Two battery packs ride on top of a spraying drone's plastic tank and are changed after every flight, without tools. This part holds them. Datum: its middle, on the tank's deck; y aft.

- Packs: 92 x 206 x 68 mm (x, y, z), 2.45 kg each, centred at x = ±47.5. They stand on 2 mm pads and leave to the rear.
- A strap 20 mm wide and 1.5 mm thick goes round each pack lengthwise. Grooves in the deck let it pass underneath.
- The tank has M5 threads at (±122, ±65). It can be 1% off size.
- The deck is about 300 mm wide.
- Landing shocks of 3 g: 72 N from each pack. The packs' soft cases must not rub on metal.
- Rain, spray, heat from the packs.
- One per aircraft, 600 aircraft a year.

The straps hold the packs down on the tray, so the tray has to stop them sliding and also pass the straps' pull on to the tank. A 3 g shock upward puts 36 N on each of its four ears. At 29.5 mm from screw to root, that bends the root, 20.9 x 2 mm between the ear's rounded corners, to 76 MPa, well under the sheet's yield of about 190 MPa. I make it from 2 mm 5052-H32, laser-cut and bent, then tumbled and anodised.

Eight separate lips stand 12 mm above the floor, one on each long side and three at each end. Separate lips need no closed corners, so nothing is welded. They leave 1 mm for foam tape between metal and pack. To change a pack, the user lifts it over the rear lips.

Between the end lips are slotted tabs, one at each end of each pack. The strap passes through 20.4 x 2.5 mm slots and under the floor, so it stays with the tray when the pack is out.

Four ears reach the tank's threads outside the packs. Their 9 x 5.8 mm slots point at the tray's middle and allow for a tank that is off size.

Seven slanted slots under each pack save weight.

CAD program (build123d, mm):

```python
"""Battery tray. Lips stop the packs on all four sides; each strap is threaded through two slotted tabs between them."""

import math
from build123d import *

TANK_SLOT = (9, 5.8)  # each points at the middle of its pattern: the tank stays centred, and may come out or grow 1% off size
BATTERY = (92, 206, 68)
BATTERY_X = (-47.5, 47.5)
BATTERY_Y = 98
TRAY_T, TRAY_BEND_R, TRAY_LIP_H, LINER_T = 2, 2, 12, 1  # foam tape lines the lips
LONG_LIP, SHORT_LIP, SHORT_LIP_X, TRAY_EAR_W = 58, 22, 77, 22  # a long lip on each side, and two short ones at each end
TRAY_SCREWS = [(x, y) for x in (-122, 122) for y in (BATTERY_Y - 65, BATTERY_Y + 65)]
STRAP_W, STRAP_T = 20, 1.5
STRAP_SLOT, STRAP_TAB = (STRAP_W + 0.4, STRAP_T + 1), (30, 13)


def tank_slots(places, middle=(0, 0)):
    """Slots for screws that go into the tank; it shrinks and grows along them."""
    with BuildSketch(mode=Mode.PRIVATE) as slots:
        for x, y in places:
            with Locations((x, y)):
                SlotOverall(*TANK_SLOT, rotation=math.degrees(math.atan2(y - middle[1], x - middle[0])))
    return slots.sketch


TRAY_HALF = (BATTERY_X[1] + BATTERY[0] / 2 + LINER_T - TRAY_BEND_R, BATTERY[1] / 2 + LINER_T - TRAY_BEND_R)
TRAY_HOLES = [(x, y - BATTERY_Y) for x, y in TRAY_SCREWS]
TRAY_LIPS = [  # the way it stands from the middle, the floor's edge there, its place along that edge, and its length
    *((turn, TRAY_HALF[turn % 180 > 0], 0, LONG_LIP) for turn in range(0, 360, 90)),
    *((turn, TRAY_HALF[1], along, SHORT_LIP) for turn in (90, 270) for along in (-SHORT_LIP_X, SHORT_LIP_X))]


def tray_floor():
    with BuildSketch() as floor:
        RectangleRounded(2 * TRAY_HALF[0], 2 * TRAY_HALF[1], 2)
        with Locations([(x - math.copysign(TRAY_EAR_W / 2, x), y) for x, y in TRAY_HOLES]):
            RectangleRounded(2 * TRAY_EAR_W, TRAY_EAR_W, 6)
        add(tank_slots(TRAY_HOLES), mode=Mode.SUBTRACT)
        for x, turn in zip(BATTERY_X, (30, -30)):
            with Locations([(x, y) for y in range(-72, 73, 24)]):
                SlotOverall(72, 13, rotation=turn, mode=Mode.SUBTRACT)
            with Locations([(x, side * (BATTERY[1] + STRAP_T) / 2) for side in (-1, 1)]):
                RectangleRounded(*STRAP_TAB, 3)
                RectangleRounded(*STRAP_SLOT, 0.4, mode=Mode.SUBTRACT)
    return floor.sketch


def tray_lip(plane, edge):
    """The section of a lip that is bent up at the floor's edge."""
    t, r = TRAY_T, TRAY_BEND_R
    with BuildSketch(plane) as lip:
        with Locations((edge, r + t)):
            Circle(r + t)
            Circle(r, mode=Mode.SUBTRACT)
            Rectangle(r + t, r + t, align=(Align.MIN, Align.MAX), mode=Mode.INTERSECT)
        with Locations((edge + r, r + t)):
            Rectangle(t, TRAY_LIP_H - r, align=(Align.MIN, Align.MIN))
    return lip.sketch


with BuildPart() as tray:
    extrude(tray_floor(), TRAY_T)
    for turn, edge, along, length in TRAY_LIPS:
        extrude(tray_lip(Plane.XZ.rotated((0, 0, turn)).offset(-along), edge), length / 2, both=True)

result = tray.part
```
